Forty loose pins line the case of a cycloidal robot-joint reducer. Two lobed discs roll against them and push the torque into the case.

- Each pin lies in a half-round groove, 10 mm across, and must turn there.
- Two hardened bearing rings, 42 mm apart, close the groove's ends.
- Each disc touches the pin over about 20 mm of its length, with up to 4.0 kN at rated torque and 7.9 kN when starting. Contact pressure reaches about 2,300 MPa.
- Pins are slid in endwise, between groove and discs.
- Play at the pins counts fully in the joint's backlash, which must stay under one minute of arc.
- Runs in grease.
- 48,000 a year.

A contact pressure of 2,300 MPa calls for a fully hard surface. 100Cr6 at about 62 HRC is the usual answer. At 48,000 a year the pins are made as bearing rollers are: cut and cold formed from wire, hardened and ground all over.

The shape stays a plain cylinder. Its diameter is 9.99, which leaves 0.01 in the groove to turn in. The pins are sorted in groups of 0.002 and one group goes into each unit, so backlash is set by choosing pins instead of by grinding each case to size.

The length is 41.9, so the rings hold the pin endwise without clamping it. Chamfers of 0.5 at both ends guide it in.

The part in FreeCAD (millimetres):

```python
"""Ring pin."""

import FreeCAD as App
import Part
from FreeCAD import Vector

EDGE = 0.5  # broken edges
PIN_GROOVE = 10
PIN_D = PIN_GROOVE - 0.01  # turns in its groove; sorted in groups of 0.002, which set the backlash
BAND_LOW, BAND_HIGH = 31, 73  # the pin band, in which the discs run
BAND_WIDTH = BAND_HIGH - BAND_LOW
PIN_LENGTH = BAND_WIDTH - 0.1

pin = Part.makeCylinder(PIN_D / 2, PIN_LENGTH, Vector(0, 0, -PIN_LENGTH / 2))
pin = pin.makeChamfer(EDGE, [e for e in pin.Edges if isinstance(e.Curve, Part.Circle)])

result = pin
Part.show(result)
```
